This part closes the top of a robot's column and carries the arm; positions are from the column's axis on the upper face. Below is an S235 square tube, 152.4 mm outside, its corners rounded to 12.7 mm; above stands the arm's foot, held by four M12 screws at (±84, ±84) and located by two 8 mm pins at (91, 61) and (−89, −55), with a tilting moment of 1150 N m in any direction. M4 screws hold a 40 mm connector on a 44 mm square at the axis, a bellows frame below at x = −234, −54 and 126, y = ±130, a valve box at x = −250 and −116, y = ±82, and two ejectors at x = −222 and −200, y = 35 and −87, whose plugs need a 44 × 56 mm way at (−211, −40). The bellows below measures 426 × 310 mm, centred at x = −54, and must be covered; 120 a year.

One flat plate can carry the arm, close the bellows and hold the vacuum gear. I cut it by laser from 12.7 mm S235, which welds to the column, and give it the bellows' outline of 426 × 310 mm.

Over a corner, one foot screw pulls 1150 / 0.238 = 4.8 kN, 16 mm outside the column's corner. Counting only 33 mm of plate width, that bends it to about 90 MPa, under half the yield. The thickness also gives the M12 threads just over one diameter.

All screw holes are tapped through: four M12 and eighteen M4. The two pin holes are 7.98 mm for a press fit. They aren't opposite each other, so the foot seats one way only.

Weld shrinkage would shift the pins and threads, so these holes are drilled, tapped and reamed in a jig after welding. The connector gets a 42 mm opening and the ejectors' plugs a window with 7 mm corners.

The model, in FreeCAD:

```python
"""Top plate."""

import FreeCAD as App
import Part
from FreeCAD import Vector

DOWEL_PRESS = 0.02


def corners(x, y):
    return [(x, y), (-x, y), (-x, -y), (x, -y)]


PLATE_L = 426
PLATE_W = 310
PLATE_T = 12.7
PLATE_X = -54
PLATE_CORNER = 3
FRAME_INSET = 7
FRAME_W = PLATE_W - 2 * FRAME_INSET
FRAME_POINTS = [(x, side * (FRAME_W / 2 - 18)) for x in (-180, 0, 180) for side in (1, -1)]
BOX_L = 162
BOX_W = 204
BOX_X = -183
BOX_POINTS = corners(BOX_L / 2 - 14, BOX_W / 2 - 20)
BOX_WINDOW, BOX_WINDOW_AT = (44, 56), (-28, -40)  # the ejectors' air and plugs come up through it
EJECTOR_PITCH = 122
EJECTOR_POINTS = [(BOX_WINDOW_AT[0] + side * 11, -26) for side in (-1, 1)]
EJECTOR_SCREWS = [(x, y + end * EJECTOR_PITCH / 2) for x, y in EJECTOR_POINTS for end in (1, -1)]
INLET_D = 40
INLET_PITCH = 44
FOOT_POINTS = corners(84, 84)
DOWEL_D = 8
FOOT_DOWELS = [(91, 61), (-89, -55)]


def through(points, diameter):
    """Holes along z, right through the piece."""
    return [Part.makeCylinder(diameter / 2, 250, Vector(x, y, -125)) for x, y in points]


TOP_PLATE_TAPS = {
    12: FOOT_POINTS,
    4: [*corners(INLET_PITCH / 2, INLET_PITCH / 2), *((x + PLATE_X, y) for x, y in FRAME_POINTS), *((x + BOX_X, y) for x, y in BOX_POINTS + EJECTOR_SCREWS)]}


def rounded_block(length, width, radius, x, y):
    """Block of the plate's thickness, centred on x, y, with its upright edges rounded."""
    block = Part.makeBox(length, width, PLATE_T, Vector(x - length / 2, y - width / 2, -PLATE_T))
    upright = [e for e in block.Edges if e.BoundBox.ZLength > PLATE_T / 2]
    return block.makeFillet(radius, upright)


plate = rounded_block(PLATE_L, PLATE_W, PLATE_CORNER, PLATE_X, 0)
cuts = through([(0, 0)], INLET_D + 2)
cuts.append(rounded_block(*BOX_WINDOW, 7, BOX_X + BOX_WINDOW_AT[0], BOX_WINDOW_AT[1]))
for size, points in TOP_PLATE_TAPS.items():
    cuts += through(points, size)
cuts += through(FOOT_DOWELS, DOWEL_D - DOWEL_PRESS)

result = plate.cut(cuts)
Part.show(result)
```
